Fingers open a dresser drawer by a bright handle on the top edge of its front, a 15 mm thick MDF panel 746 mm wide. Only 4 mm lies between that edge and the panel above, and the panel's back shuts hard against a frame, so nothing may stand out behind it, though the back may be recessed. The handle needs at least 15 mm of finger room in front of the panel and may project 30 mm; it takes 200 N of pull and, at worst, a child's 267 N downwards. Yearly need: 24,000.

One constant section does everything, so the handle is cut from an aluminium 6063-T6 extrusion, 310 mm long. A plate 2 mm thick lies on the panel's edge and leaves 2 mm of the gap free. It projects 23 mm and ends in a lip 6 mm thick and 8 mm high, with 17 mm behind it for the fingers.

At the rear a flange 2.5 mm thick turns down 27 mm into a recess in the panel's back. The pull is taken by this flange bearing on the wood, and three countersunk screws hold it in place.

Pressed down at the lip, the plate bends with 267 x 20 = 5,340 Nmm. If only 100 mm of its length carries that, the stress is 80 MPa, well under the alloy's yield. The long outer edges are rounded by 0.6 mm and the front corners by 3 mm, for the hand. Left sharp, the edges round both sawn ends, corners included, could cut a finger, so they too are rounded by 0.6 mm before the handle is polished. It is polished.

The part in CadQuery (millimetres):

```python
"""Pull."""

import cadquery as cq

BOARD = 15
SCREW_D, SCREW_CLEARANCE = 3, 3.2
PULL_L, PULL_OUT, PULL_T, LIP_W, LIP_H, PULL_R = 310, 23, 2, 6, 8, 3
TAB_T, TAB_H, TAB_SCREW_X, TAB_SCREW_Z = 2.5, 27, (-120, 0, 120), 12  # rear flange

NOSE_Y = -BOARD - PULL_OUT


def pull_section():
    """Origin on the rear top edge of the drawer front."""
    return cq.Workplane("YZ").polyline([
        (0, PULL_T), (NOSE_Y, PULL_T), (NOSE_Y, PULL_T - LIP_H), (NOSE_Y + LIP_W, PULL_T - LIP_H),
        (NOSE_Y + LIP_W, 0), (-TAB_T, 0), (-TAB_T, -TAB_H), (0, -TAB_H),
    ]).close()


pull = pull_section().extrude(PULL_L / 2, both=True)

# rounded front corners
outline = (
    cq.Workplane("XY")
    .rect(PULL_L, -2 * NOSE_Y)
    .extrude(TAB_H, both=True)
    .edges("|Z")
    .fillet(PULL_R)
)
pull = pull.intersect(outline)

# edges rounded for the hand, sawn ends included; the inner corner on the wood stays sharp
pull = (
    pull.faces("(|Y or |Z) exc <Y")  # leaves out the seams of the front corners
    .edges()
    .filter(lambda e: abs(e.Center().y + TAB_T) + abs(e.Center().z) > 0.01)
    .fillet(0.6)
)

result = (
    pull.copyWorkplane(cq.Workplane("ZX"))
    .pushPoints([(-TAB_SCREW_Z, x) for x in TAB_SCREW_X])
    .cskHole(SCREW_CLEARANCE, 2 * SCREW_D, 90, depth=TAB_T)
)
```
